Each finger of a small robot hand pivots between two steel side plates. Design the pivot pin; a hand has two of them, so 600 are made a year.

- The side plates are 2 mm thick and stand 46 mm apart. An M3 x 8 screw through a 3.4 mm hole in each one holds the pin's end, and the pin must keep the plates at that distance.
- The finger's hub is 45.7 mm wide and 9 mm in outside diameter. Its bore can be reamed to suit the pin, but the cast aluminium wall should stay 2 mm thick.
- The finger swings to and fro at every pick, about 3 million times a year, and must not feel loose.
- With the hand's servo stalled, the pivot carries up to about 700 N, most of it from a link that pulls about 4 mm from one end of the hub.
- No oiling, indoor air.

A 2 mm wall in a 9 mm hub leaves a 5 mm bore, so the pin is 4.95 mm thick. The 0.05 mm of play lets the finger swing without rattling.

The pin is exactly 46 mm long. Its ends stop the side plates, and the 45.7 mm hub keeps 0.15 mm of room on each side however tight the screws are.

Both ends are tapped M3, 7 mm deep, for the 6 mm of screw that comes through the plate. About 1 mm of wall remains round the thread.

The screws' friction alone doesn't hold the pin still when the servo stalls. The one nearer the link must hold about 700 x 42 / 46 = 640 N sideways, but a tight M3 clamps with about 2 kN, which gives only about 300 N of friction. In a 3.4 mm hole the pin could then slip 0.2 mm. The side plates' designer is therefore asked to make the holes for these screws 3.1 mm, so that the screw itself stops the pin after 0.05 mm. Even with all 640 N on its core of 4.5 mm2, the shear in the screw is only about 140 MPa, which a steel M3 bears easily.

Stainless 303 turns and taps easily and needs no coating that the finger would rub off. The outside is ground after turning, as the running surface. Small 0.2 mm chamfers help it into the bore.

Averaged over the hub's length, the pressure is 700 / (4.95 x 45.7) = 3.1 MPa, but the load isn't spread so evenly. With the link 4 mm from the hub's end, only about 3 x 4 = 12 mm of the hub bears, and the pressure peaks at that end at about 2 x 700 / (4.95 x 12) = 24 MPa. The wear of this dry pivot over millions of swings still has to be tested.

CAD program (build123d, mm):

```python
"""Finger axle."""

from dataclasses import dataclass, replace
from build123d import *

Z = Vector(0, 0, 1)
CUT = Mode.SUBTRACT
PITCH = {1.6: 0.35, 2: 0.4, 2.5: 0.45, 3: 0.5, 4: 0.7, 5: 0.8, 8: 1.25, 16: 1.5, 20: 1.5, 25: 1.5}
PALM_Y = 23
AXLE_D = 5
PIVOT_PLAY = 0.05


def point(frame, *p):
    return (frame * Pos(*p)).position


def way(frame, direction):
    return point(frame, direction) - frame.position


def facing(at, direction, x=None):
    return Plane(at, x_dir=x, z_dir=direction).location


def turn(outline, at=Location(), mode=Mode.ADD, lead=0.0, blend=0.0):
    """Revolves corners (diameter, z) about z; lead chamfers the square outside corners, blend rounds all."""
    line = [Vector(d / 2, z) for d, z in outline]
    sense = sum(a.cross(b).Z for a, b in zip(line, line[1:] + line[:1]))
    points = []
    for a, p, b in zip(line[-1:] + line, line, line[1:] + line[:1]):
        u, v = a - p, b - p
        square = lead and p.X > 0 and abs(u.dot(v)) < 1e-9 and v.cross(u).Z * sense > 0 and min(u.length, v.length) > 2.6 * lead
        points += [p + u.normalized() * lead, p + v.normalized() * lead] if square else [p]
    with BuildSketch(Plane.XZ) as half:
        Polygon(*points, align=None)
        if blend:
            fillet([v for v in half.vertices() if v.X > 0], blend)
    revolve(at * half.sketch, Axis(at.position, way(at, Z)), mode=mode)


def tube(d, bore, z0, z1, at=Location(), mode=Mode.ADD, lead=0.0):
    turn([(bore, z0), (d, z0), (d, z1), (bore, z1)], at, mode, lead)


@dataclass(frozen=True)
class Holes:
    """Like holes: their mouths, and the way out of them. kind: drill, spot (flat floor), tap, ream, seat (bored H7) or mill."""
    d: float
    depth: float
    at: list
    out: Vector
    kind: str = "drill"
    through: bool = True
    head: tuple = ()       # counterbore: diameter, depth
    sink: float = 0        # countersink, or lead-in: diameter

    def placed(self, frame):
        return replace(self, at=[point(frame, p) for p in self.at], out=way(frame, self.out))

    @property
    def core(self):
        return round(self.d - PITCH[self.d], 1) if self.kind == "tap" else self.d

    @property
    def drilled(self):
        return self.depth + (2 * PITCH[self.d] if self.kind == "tap" and not self.through else 0)

    def threads(self):
        return [{"male": False, "d": self.d, "pitch": PITCH[self.d], "from": list(p), "to": list(p - self.out * self.depth)} for p in self.at]


def drill(*groups):
    cutters = []
    for h in groups:
        top = -h.head[1] if h.head else 0
        mouth = [(h.head[0], 0), (h.head[0], top)] if h.head else []
        mouth += [(h.sink, top), (h.d, top - (h.sink - h.d) / 2)] if h.sink else [(h.d, top)]
        floor = [(h.d, -h.depth)] + ([(h.core, -h.depth), (h.core, -h.drilled)] if h.drilled > h.depth else [])
        section = Face(Wire.make_polygon([(d / 2, 0, z) for d, z in [(0, 0), *mouth, *floor, (0, -h.drilled)]]))
        cutters += [facing(p, h.out) * Solid.revolve(section, 360, Axis.Z) for p in h.at]
    add(cutters, mode=CUT)


AXLE_HOLES = {f"Thread {k + 1}": Holes(3, 7, [Vector(0, 0, side * PALM_Y)], Z * side, "tap", False) for k, side in enumerate((-1, 1))}

with BuildPart() as p:
    tube(AXLE_D - PIVOT_PLAY, 0, -PALM_Y, PALM_Y, lead=0.2)
    drill(*AXLE_HOLES.values())

result = p.part
```
